- Stops a drone's battery from sliding forward on its tray in a hard landing, and gives the crew a positive place to push it to.
- Battery: 50 wide, 30 high, 0.66 kg, soft-walled, lying 1 mm above the tray. Straps and a grip mat also hold it.
- Tray: 2 mm aluminium with two 3.2 mm holes at x ±16, on a line 7.5 mm ahead of the battery's nose. It is solid for 10 mm ahead of that line.
- Free height over the tray: 39 mm.
- Worst push: 65 N forward, ten times the pack's weight, if straps and mat do nothing.
- The pack's soft skin must not meet a hard edge.
- 150 a year, no tooling.

A soft pack wants a broad, flat face, so this is a block 44 wide, 9 deep and 20 high. Its back stands 3 mm from the battery, which leaves room for a foam pad of 40 x 16 x 3 between them. The upright corners are rounded to R2.

The top edge is rounded to R1.5 all the way round, because a square one at the back would miss the need for no hard edge. The pack reaches 11 mm above the block, the pad ends 2 mm below its top, and 65 N on the pad's 640 mm² (0.1 MPa) can press soft foam almost flat, so the skin can bulge on to the edge. The round begins 0.5 mm above the pad and ends 0.5 mm short of the 5 mm holes; R2 would run right up to their rims.

Two tapping screws come up through the tray into 2.3 mm pilot holes, 10 deep. With 65 N at mid-height the block tries to tip about its front edge: 65 x 10 / 4.5 = 144 N, or 72 N a screw. A 2.9 mm screw has 7.5 mm of nylon to hold that.

Three 5 mm holes run right through from top to bottom between the screws and take out weight where little load passes.

For 150 a year without tooling, PA12 sintered from powder is the simplest way, and it has no sharp metal edge near the cells.

The part in CadQuery (millimetres):

```python
"""Battery stop. It stands on the tray at z = 0, and its origin lies midway between the two screws, 7.5 ahead of the battery's nose."""

import cadquery as cq

SIDES = (1, -1)


def both(points):
    """Each point and its twin on the left side."""
    return [(side * p[0], *p[1:]) for p in points for side in (SIDES if p[0] else (1,))]


BATTERY, BATTERY_Y = (50, 200, 30), 76  # its size, and the place of its middle along the drone; ahead is -y
BATTERY_NOSE = BATTERY_Y - BATTERY[1] / 2
BATTERY_STOP, STOP_PAD = (44, 9, 20), (40, 3, 16)  # a padded block ahead of the pack
BATTERY_STOP_Y = BATTERY_NOSE - STOP_PAD[1] - BATTERY_STOP[1] / 2
STOP_SCREWS, STOP_PILOT = both([(16, BATTERY_STOP_Y)]), (2.3, 10)
STOP_CELLS, STOP_CELL_D = (-8, 0, 8), 5
STOP_ROUND = 1.5  # of the top edge, on to which the pack's skin can bulge; it ends 0.5 short of the cells

stop = (
    cq.Workplane("XY")
    .box(*BATTERY_STOP, centered=(True, True, False))
    .edges("|Z")
    .fillet(2)
    .faces(">Z")
    .edges()
    .fillet(STOP_ROUND)
    .faces(">Z")
    .workplane(origin=(0, 0, 0))
    .pushPoints([(x, 0) for x in STOP_CELLS])
    .hole(STOP_CELL_D)
    .faces("<Z")
    .workplane(origin=(0, 0, 0))
    .pushPoints([(x, 0) for x, _ in STOP_SCREWS])
    .hole(*STOP_PILOT)
)

result = stop
```
